- A grey armour block on the shoulder of a toy robot's black arm, there for its looks.
- Datum: the axis of the arm's round drum, 25 mm across; x runs along the arm, z outward from the axis.
- It sits where the drum runs into a flat, 10.8 mm wide, at z = 11.7 mm. The arm's wall is about 1.6 mm thick there.
- The wall has two holes of 2.3 mm diameter on the centreline, at x = 2.6 and 8.4 mm.
- Neighbouring raised shapes leave it free from x = −2.6 to 15.8 mm.
- It is small enough to swallow, so it must stay on under a 70 N pull, and when the arm is knocked or dropped.
- Two per robot, 120,000 a year.

As a separate piece in grey ABS, the cap gives the second colour without masking and painting the arm.

It is a hollow block 14.4 mm long and 9.2 mm wide, with 1.3 mm walls and sloping sides that turn knocks aside. Its rim lies on the flat, and the underside is cut to 25.1 mm diameter to sit over the drum.

Two pegs of 2.2 mm go through the arm's holes and are glued. They touch the wall over about 22 mm² in all, so 70 N means some 3 MPa in the glue. ABS bonds well to the ABS arm, but the pull is to be tested. Chamfered tips help the pegs find their holes.

It moulds in a plain two-part tool, parted at the rim, with the pegs in the core.

CAD program (CadQuery, mm):

```python
"""Shoulder cap."""

from math import radians, tan
import cadquery as cq

DRAFT = 1.0  # on shells
LEAD_IN = 0.3  # chamfer on what is put into or onto something
DRUM_R = 12.5
CAP_Z, CAP_PEGS_X, CAP_PEG_D = 11.7, (2.6, 8.4), 2.2
WALL = 1.3
SKIRT = 2.0  # the outlines run on this far below the seam, where they are trimmed

LEAN = tan(radians(DRAFT))
NOSE = (14 - CAP_Z) / (1 - 1.4 / 2.5 * LEAN)  # height of the drafted end face

# outlines seen from the side (x, z) and from the end (y, z)
SIDE = [
    (-2.4 - SKIRT * 0.8 / (14 - CAP_Z), CAP_Z - SKIRT),
    (-1.6, 14),
    (0.8, 15.4),
    (9.5, 15.4),
    (12 - NOSE * LEAN, CAP_Z + NOSE),
    (12 + SKIRT * LEAN, CAP_Z - SKIRT),
]
FOOT_Y = 4.6 + SKIRT * 0.2 / (14 - CAP_Z)
END = [
    (-FOOT_Y, CAP_Z - SKIRT),
    (-4.4, 14),
    (-3.2, 15.4),
    (3.2, 15.4),
    (4.4, 14),
    (FOOT_Y, CAP_Z - SKIRT),
]


def armour(wall=0.0):
    """The faceted block. With wall, the room inside it."""
    side = cq.Workplane("XZ").polyline(SIDE).close()
    end = cq.Workplane("YZ").polyline(END).close()
    if wall:
        side, end = side.offset2D(-wall), end.offset2D(-wall)
    return side.extrude(10, both=True).intersect(end.extrude(20, both=True))


below_seam = (
    cq.Workplane("XY")
    .box(60, 30, 10, centered=(True, True, False))
    .translate((0, 0, CAP_Z - 10))
)
drum = cq.Workplane("XZ").circle(DRUM_R + 0.05).extrude(6, both=True)

cap = armour().cut(armour(WALL)).cut(below_seam)
cap = cap.cut(drum)  # sits on the drum

for x in CAP_PEGS_X:
    pin = (
        cq.Workplane("XY", origin=(x, 0, CAP_Z - 1.8))
        .circle(CAP_PEG_D / 2)
        .extrude(2.8)
        .faces("<Z")
        .chamfer(LEAD_IN)
    )
    root = (
        cq.Workplane("XY", origin=(x, 0, CAP_Z + 1))
        .circle(CAP_PEG_D / 2)
        .extrude(2, taper=-DRAFT)
    )
    cap = cap.union(pin.union(root))

result = cap
```
